Two upright steel plates, each 20 mm thick and 125 mm apart, carry a pair of greased gears at the end of a gantry beam. Close the gap between them on the outer side, so that no finger gets in and no grease gets out.

Take the large gear's axis as the origin, x toward the beam, y up. The plates share the edge through (58, 296), (-214, 296), (-214, 26), (-44, -144) and (135, -144), with 6 mm corner radii. The front plate's top edge runs on to x = 204, above a motor that also wants covering. The large gear is 245 mm across. Another shield closes the beam side.

The plates' edges are free for tapping. Nothing loads the piece but a knock or a hand. It has to come off for greasing. One per loader, 120 a year.

One strip of 1.5 mm DC01 follows the plates' edges, so no seam crosses the gap. The joints along the two edges are dry, though, and run about 700 mm round the nose from screw to screw, where a bent sheet can stand off a little and let grease creep out. Lay a bead of non-setting sealant along both edges each time the strip is fitted, and spring the strip's two ends apart as it goes on, or they wipe the bead off the top and bottom edges. The strip starts under the plates at x = 135, goes round the slanted nose and ends above the motor at x = 204. That takes three bends: two of 45 degrees and one of 90. The inside radius is 1.5 mm, well inside the plates' 6 mm corners, so the strip lies flat on the edges. It leaves a gap at each corner, though: 4.5 × (√2 - 1), or 1.9 mm, at the square one and 0.4 mm at the other two. Lay the bead thick enough there to fill it.

The gear comes closest at the slant: 188/√2 - 122.5 leaves 10 mm.

The strip is 163 mm wide. It covers the rear plate fully and stops 2 mm short of the front plate's face. Four M5 screws hold it, one into each plate at the top and at the bottom. With those out, it pulls off sideways in one piece. Laser cutting and a press brake need no tool of their own at this volume.

The model, in FreeCAD:

```python
"""Gear band."""

import FreeCAD as App
import Part
from FreeCAD import Vector

PLATE_T = 20
PLATE_GAP = 125
PLATE_LEFT = -214
PLATE_TOP = 296
PLATE_BOTTOM = -144
PLATE_RIGHT = 204
PLATE_SLANT = 170
REAR_PLATE_STEP = ((135, 45), (58, 122))  # clears beam and motor
BAND_Z, BAND_SCREW_X = (-PLATE_GAP - PLATE_T, 18), (-100, 40)
COVER_T = 1.5
CLEAR = {3: 3.4, 4: 4.5, 5: 5.5, 6: 6.6, 8: 9, 10: 11, 12: 13.5, 16: 17.5, 20: 22}
BACK = Vector(0, 1, 0)
FRONT = Vector(0, -1, 0)


def facing(way, points):
    """Seats for screws or holes, each with its way out of the face."""
    return [(Vector(*point), way) for point in points]


def span(ends):
    return ends[1] - ends[0]


def drill(shape, seats, d, depth):
    """Holes that begin at the seats."""
    return shape.cut([Part.makeCylinder(d / 2, depth, point, way * -1) for point, way in seats])


def bent(path, t, across):
    """Sheet that lies to the left of the path, bent with an inside radius of one thickness."""
    path = [Vector(x, y, across[0]) for x, y in path]
    ways = [(b - a).normalize() for a, b in zip(path, path[1:])]
    left = [Vector(-way.y, way.x, 0) for way in ways]
    mitres = [left[0], *((a + b) * (1 / (1 + a.dot(b))) for a, b in zip(left, left[1:])), left[-1]]
    other = [point + mitre * t for point, mitre in zip(path, mitres)]
    section = Part.Face(Part.makePolygon(path + other[::-1] + path[:1]))
    sheet = section.extrude(Vector(0, 0, span(across)))
    inners, outers = [], []
    for k in range(1, len(path) - 1):
        outer, inner = (path[k], other[k]) if ways[k - 1].cross(ways[k]).z > 0 else (other[k], path[k])
        inners.append(inner)
        outers.append(outer)
    for corners, radius in ((inners, t), (outers, 2 * t)):
        middles = [corner + Vector(0, 0, span(across) / 2) for corner in corners]
        edges = [e for e in sheet.Edges if any((e.CenterOfMass - m).Length < 0.001 for m in middles)]
        sheet = sheet.makeFillet(radius, edges)
    return sheet


PLATE_NOSE = [(PLATE_LEFT, PLATE_TOP), (PLATE_LEFT, PLATE_BOTTOM + PLATE_SLANT), (PLATE_LEFT + PLATE_SLANT, PLATE_BOTTOM)]


def band_screws(z):
    return facing(BACK, [(BAND_SCREW_X[0], PLATE_TOP + COVER_T, z)]) + facing(FRONT, [(BAND_SCREW_X[1], PLATE_BOTTOM - COVER_T, z)])


BAND_SCREWS = band_screws(PLATE_T / 2) + band_screws(-PLATE_GAP - PLATE_T / 2)

band = bent([(REAR_PLATE_STEP[0][0], PLATE_BOTTOM), *PLATE_NOSE[::-1], (PLATE_RIGHT, PLATE_TOP)], COVER_T, BAND_Z)
band = drill(band, BAND_SCREWS, CLEAR[5], COVER_T)

result = band
Part.show(result)
```
